- Seven push buttons on a robot's upright cover release its brakes. A knee, a tool or a leaning shoulder must not press them; a fingertip must.
- Datum: the middle button.
- Buttons: in a level row at 19 mm pitch, each 17.4 mm across its rim and 4 mm proud of the cover.
- Two M6 threads in the casting behind the cover, 31 mm below the row and 34 mm either side of the middle. Their screws also clamp the cover.
- On that same line, other screws with 10 mm heads stand 79 mm to one side and 96 mm to the other.
- The cover ends 40 mm below the row.
- Weld spatter, dripping water.
- 600 a year.

The simplest guard is a plate thicker than the buttons are high. At 6 mm it would leave them 2 mm sunk, so a flat knee or tool would rest on steel.

That is too little for anything round. A tool handle 30 mm thick, lying along the 20 mm slot, rests on the plate if it spans the slot's whole length; but if it ends over the slot, it dips up to 3.8 mm into it and would push buttons in by up to 1.8 mm, and a knee could bulge in as well. So the plate is 10 mm thick: the buttons lie 6 mm sunk, still within a fingertip's reach, and the M6 x 25 screws keep 8.6 mm of thread in the casting. The end of a bar thinner than 23 mm will still reach them, as a finger does, and so will the square end of a thicker one that comes aslant across the slot, since its corner dips up to 10 mm. So against thin tools and sharp corners the need stays missed. The buttons release a brake only while the key in the robot's cabinet is turned, so it must be turned back as soon as the work with them is done.

One slot serves all seven buttons. It is 134 mm long and 20 mm wide, which clears the rims by 1.3 mm and lets a fingertip in. Seven separate holes of that width would run into one another at 19 mm pitch.

The plate is 146 x 60 mm. Its length stops 1 mm short of the nearer screw head. Its height reaches down past the two M6 screws, which find their thread only in the casting's rim, and ends 1 mm above the cover's edge.

It is laser cut from S235. Tumbling takes the sharp edges off a part that people feel for in a hurry, and powder coating keeps rust away.

The model, in CadQuery:

```python
"""Button guard. Its back lies on z = 0, y points down, and the middle button is at (170, -415)."""

import cadquery as cq

CLEARANCE = {3: 3.4, 4: 4.5, 5: 5.5, 6: 6.6, 8: 9.0, 10: 11.0, 12: 13.5, 16: 17.5, 24: 25.0}  # ISO 273

GUARD_SHEET, GUARD_SLOT = 10, 10  # the brake buttons lie 6 sunk in its slot
GUARD_BOLTS = [(x, -384) for x in (136, 204)]
BUTTONS = [(170 + x, -415) for x in range(-57, 58, 19)]

result = (
    cq.Workplane("XY")
    .moveTo(170, -406)
    .rect(146, 60)
    .extrude(GUARD_SHEET)
    .edges("|Z")
    .fillet(6)
    .pushPoints(GUARD_BOLTS)
    .circle(CLEARANCE[6] / 2)
    .cutBlind(GUARD_SHEET)
    .pushPoints([(170, -415)])
    .slot2D(BUTTONS[-1][0] - BUTTONS[0][0] + 2 * GUARD_SLOT, 2 * GUARD_SLOT)
    .cutBlind(GUARD_SHEET)
)
```
